- One of two doors that close the front of a round vessel and hold a liquid-filled bag of 203 mm diameter.
- Datum: vessel axis and base. Angles run from the front centre, negative to the left.
- The doors meet at 0°. Fixed wall, 6 mm thick: its edge is at -47° up to 275 mm high, and at -91° above that, up to 448 mm.
- The front below 137 mm stays open.
- Hinge: on the outside, three 9 mm steel bushes at -83°, 299, 360 and 421 mm high.
- Latch catch: two M3 inserts for 4 mm holes at -6°, 265 and 289 mm high; pull up to 134 N.
- Seam strip inside: two 7 mm steel sleeves at -9.5°, 241 and 315 mm high.
- Tubes leave through an oval of about 50 x 89 mm, centred on the seam 391 mm up.
- About 40 °C, wiped daily. Yearly need: 150.

A thin bag leans on this door, so the inside is smooth polypropylene at 101.5 mm radius. The sheet is 6 mm thick, like the fixed wall, so both faces run on without a step.

The outline follows the wall. The lower part spans 45° and the upper part 89°, which leaves 2°, or 3.7 mm, to each wall edge and 2 mm above the wall's shoulder. The inner corner of that step is rounded to 8 mm.

At 150 a year a mould doesn't pay. The blank is cut flat, bent hot over a form and cooled on it. Holes are drilled only then, because bending would shift them.

Bush holes are 9.3 mm and sleeve holes 7.3 mm, so the steel takes the screws' pull and the plastic is only located. Half of the oval is cut from the door's free edge, so tubes need not be threaded through.

The part in CadQuery (millimetres):

```python
"""Left door."""

import math
import cadquery as cq

INSERT_HOLE = {3: 4, 5: 6}  # heat-set inserts
BORE_R, WALL_T, WALL_H = 101.5, 6, 448  # takes the 203 mm bag
WALL_R = BORE_R + WALL_T
SHOULDER_R = 8
JACKET_T = 2
JACKET_R = WALL_R + JACKET_T
SLEEVE_D = 7
SLEEVE_PLAY = 0.3  # round the sleeves of lap and hinges, which are not heated
DOOR_LOW = 137
DOOR_STEP = 277
DOOR_SKIRT = 45
DOOR_TO = 89
PORT_W, PORT_H, PORT_Z = 50, 89, 391  # oval tube port between the doors
HINGE_Z = 360
HINGE_SCREW_TURN, HINGE_SCREW_ZS = 7, (HINGE_Z - 61, HINGE_Z, HINGE_Z + 61)
HINGE_BUSH_D = 9
LAP_SCREWS = [(-9.5, 241), (-9.5, 315)]
LATCH_Z = 277
KEEPER_SCREWS = [(-6, LATCH_Z + z) for z in (-12, 12)]


def sin(a):
    return math.sin(math.radians(a))


def cos(a):
    return math.cos(math.radians(a))


def around(r, a):
    return r * sin(a), -r * cos(a)


def radial(r, a, z):
    """A place on the vessel whose z points outward and whose y points up."""
    return cq.Plane(origin=(*around(r, a), z), xDir=(cos(a), sin(a), 0), normal=(*around(1, a), 0))


def curved(r0, r1, a0, a1, z0, z1):
    middle = (a0 + a1) / 2
    return (
        cq.Workplane("XY", origin=(0, 0, z0))
        .moveTo(*around(r0, a0))
        .threePointArc(around(r0, middle), around(r0, a1))
        .lineTo(*around(r1, a1))
        .threePointArc(around(r1, middle), around(r1, a0))
        .close()
        .extrude(z1 - z0)
    )


DOOR_HINGE_SCREWS = [(90 - HINGE_SCREW_TURN, z) for z in HINGE_SCREW_ZS]
LEFT_DOOR_HOLES = [(HINGE_BUSH_D + SLEEVE_PLAY, [(-a, z) for a, z in DOOR_HINGE_SCREWS]), (INSERT_HOLE[3], KEEPER_SCREWS), (SLEEVE_D + SLEEVE_PLAY, LAP_SCREWS)]


def port_end(end):
    """Round top (1) or bottom (-1) of the oval, as slopes seen from the vessel's axis and heights."""
    return [(end * math.tan(PORT_W / (BORE_R + WALL_R) * cos(a)), PORT_Z + end * (PORT_H - PORT_W + PORT_W * sin(a)) / 2) for a in range(0, 181, 15)]


def tube_port():
    """The oval between the doors, with edges that point to the vessel's axis."""
    ovals = []
    for reach in (BORE_R - 10, WALL_R + 5):
        top, bottom = [[(reach * slope, z) for slope, z in port_end(end)] for end in (1, -1)]
        oval = (
            cq.Workplane("XZ", origin=(0, -reach, 0))
            .spline(top)
            .lineTo(*bottom[0])
            .spline(bottom[1:], includeCurrent=True)
            .close()
        )
        ovals.append(oval.val())
    return cq.Workplane(obj=cq.Solid.makeLoft(ovals, True))


side = -1

leaf = (
    curved(BORE_R, WALL_R, 0, side * DOOR_SKIRT, DOOR_LOW, DOOR_STEP)
    .union(curved(BORE_R, WALL_R, 0, side * DOOR_TO, DOOR_STEP, WALL_H))
    .edges(cq.selectors.NearestToPointSelector((*around(WALL_R, side * DOOR_SKIRT), DOOR_STEP)))
    .fillet(SHOULDER_R)
    .cut(tube_port())
)
for d, places in LEFT_DOOR_HOLES:
    for a, z in places:
        leaf = leaf.cut(cq.Workplane(radial(JACKET_R + 1, a, z)).circle(d / 2).extrude(-15))

result = leaf
```
